- Visible lower front of a mist head, round a water chamber. Datum: pole axis at the head's underside, +x forward.
- Outer form: sides at y = ±39, leaning out 4 degrees; a round nose at x = 111, leaning forward 21.5 degrees.
- Deck: its underside at z = 2.5 rests in the shell; M4 threads at (31, ±25) and (78, 0), reached from below.
- Neck, 42 mm, passes at the datum. Drain plug, 13 mm, at (72, -21), is turned from below.
- Rear cover meets it at x = 1 at the underside, on a seam that leans back 0.6 degrees to x = -0.9 at the top; upper shell meets it at z = 183. Both have lips that lie inside this shell, the upper one's only behind x = 98; ahead of that the upper shell's funnel drops in, 0.3 mm inside the 2 mm wall. No light may show through the seams.
- Inside, the chamber's lid at z = 164 to 170 reaches x = 169 and y = ±46.5.
- Staff may lift the 2 kg head by it.
- It comes off alone to service the discs.
- 300 a year, white, wiped with mild cleaner.

The leaning sides are already the draft of a mould: the cavity leaves downward and the core upward, with no slides. So this is one ABS moulding, open at top and rear.

Walls are 2 mm. At z = 164 that leaves about 2 mm beside the chamber's lid. The floor is 2.5 and lies flat against the deck, so three screws clamp it without bending it. When the head is lifted by the shell, the floor pushes the deck up with about 20 N; the screws only keep the shell from tipping, which is little.

Along the rear seam from z = 10 up, and the upper one as far as x = 98, the inside is cut back, leaving a 0.9 mm skin outside. The cut is 3 mm wide at the upper seam; at the rear one it widens from 3 mm at its foot to nearly 7 at the top, as both its edges have draft. The neighbours' lips lie behind that skin and cover the gap. Ahead of x = 98 the upper shell's funnel covers it. Below z = 10 there is no lip, and the deck and the neck stand behind the gap only as far as y = ±33, where the deck ends; the wall's inside is at y = ±37. Through the 4 mm between them, on each side, light can show, so the part as drawn misses that need. The cut must start at the floor's top, z = 2.5, and the rear cover's lips must run down to there and turn in over the floor as far as the deck. Since the lips are all inside, the shell draws off downward by itself.

The floor has a half-round opening with 0.3 mm round the neck, and a 15 mm hole for the plug. Inner corners are rounded by 1 mm. The sprue stands in the middle of the floor.

The part in FreeCAD (millimetres):

```python
"""Lower shell."""

import math
import FreeCAD as App
import Part
from FreeCAD import Vector

CLEAR = {3: 3.4, 4: 4.5, 6: 6.6}  # clearance holes by thread, ISO 273 medium
POLE_D = 42
HEAD_H = 400
HEAD_HALF, HEAD_CREASE, HEAD_NOSE, HEAD_REAR = 39, 92, 111, -60.5
SIDE_LEAN, CREASE_LEAN, NOSE_LEAN = 4, 18.5, 21.5
HEAD_BLEND = 10
WALL, TOP_WALL, SHELL_FLOOR, DRAFT, SEAM_GAP = 2, 2, 2.5, 0.6, 0.3
SEAM_X, SEAM_Z = 1, 183
INSIDE_R = 1  # where the mouldings' walls meet
LAP = 3
LAP_SKIN = 0.9
CHIMNEY_FOOT_X = 104
SHELL_SCREWS = [(31, -25), (31, 25), (78, 0)]
DRAIN_AT = (72, -21)
DRAIN_D = 13
FAR = 600  # beyond every piece


def slope(degrees):
    return math.tan(math.radians(degrees))


def bow_radius(half, bow):
    return (half**2 + bow**2) / (2 * bow)


def d_plan(z, rear, half, crease, nose, inset, lean, blend):
    """A level section with flat sides and a round nose, drawn in by inset; lean is the nose's, in degrees."""
    r = bow_radius(half, nose - crease)
    centre, r, half, rear = nose - r, r - inset / math.cos(math.radians(lean)), half - inset, rear + inset
    blend -= inset
    # the blend's centre, and the angle at which it meets the nose
    blend_x, blend_y = centre + math.sqrt((r - blend)**2 - (half - blend)**2), half - blend
    meet = math.atan2(blend_y, blend_x - centre)
    middle = (meet + math.pi / 2) / 2
    nose_x, nose_y = centre + r * math.cos(meet), r * math.sin(meet)
    mid_x, mid_y = blend_x + blend * math.cos(middle), blend_y + blend * math.sin(middle)

    sides = Part.makePolygon([
        Vector(blend_x, half, z), Vector(rear, half, z), Vector(rear, -half, z), Vector(blend_x, -half, z)])
    arcs = [
        Part.Arc(Vector(blend_x, -half, z), Vector(mid_x, -mid_y, z), Vector(nose_x, -nose_y, z)),
        Part.Arc(Vector(nose_x, -nose_y, z), Vector(centre + r, 0, z), Vector(nose_x, nose_y, z)),
        Part.Arc(Vector(nose_x, nose_y, z), Vector(mid_x, mid_y, z), Vector(blend_x, half, z)),
    ]
    return Part.Wire(sides.Edges + [arc.toShape() for arc in arcs])


def across(*points):
    """A side outline (x, z), carried right across the product."""
    corners = [Vector(x, -FAR / 4, z) for x, z in points]
    return Part.Face(Part.makePolygon(corners + corners[:1])).extrude(Vector(0, FAR / 2, 0))


def head_half(z):
    return HEAD_HALF + z * slope(SIDE_LEAN)


def head_crease(z):
    return HEAD_CREASE + z * slope(CREASE_LEAN)


def head_nose(z):
    return HEAD_NOSE + z * slope(NOSE_LEAN)


def seam_x(z):
    """The upright seam between the front shells and the rear cover."""
    return SEAM_X - z * slope(DRAFT)


def head_body(inset=0):
    """The head's sides and nose, running out past all seams."""
    sections = [
        d_plan(z, 2 * HEAD_REAR, head_half(z), head_crease(z), head_nose(z), inset, NOSE_LEAN, HEAD_BLEND)
        for z in (-10, HEAD_H + 10)]
    return Part.makeLoft(sections, True, True)


def within(inset, *outline):
    """A side outline, carried across the head to inset from its sides."""
    return head_body(inset).common(across(*outline))


LAP_LOW = 10
LAP_FRONT = CHIMNEY_FOOT_X - 3 * TOP_WALL


def lower_shell_blank():
    return within(0, (seam_x(0), 0), (FAR, 0), (FAR, SEAM_Z), (seam_x(SEAM_Z), SEAM_Z))


def lower_shell_room():
    room = head_body(WALL).common(Part.makeBox(2 * FAR, 2 * FAR, FAR, Vector(-FAR, -FAR, SHELL_FLOOR)))
    floor_edges = [e for e in room.Edges if abs(e.CenterOfMass.z - SHELL_FLOOR) < 0.01 and e.BoundBox.XMax > 0]
    return room.makeFillet(INSIDE_R, floor_edges)


def lower_shell_lap():
    rim, above = SEAM_Z - LAP, SEAM_Z + 1  # the rebates along its back and its rim
    return within(
        LAP_SKIN,
        (HEAD_REAR, LAP_LOW), (SEAM_X + LAP, LAP_LOW), (SEAM_X + LAP + rim * slope(DRAFT), rim),
        (LAP_FRONT, rim), (LAP_FRONT, above), (HEAD_REAR, above))


def floor_hole(radius, x, y):
    return Part.makeCylinder(radius, SHELL_FLOOR + 2, Vector(x, y, -1))


shell = lower_shell_blank().cut(lower_shell_room()).cut(lower_shell_lap())
shell = shell.cut(floor_hole(POLE_D / 2 + SEAM_GAP, 0, 0))
for x, y in SHELL_SCREWS:
    shell = shell.cut(floor_hole(CLEAR[4] / 2, x, y))
shell = shell.cut(floor_hole(DRAIN_D / 2 + 1, *DRAIN_AT))

result = shell
Part.show(result)
```
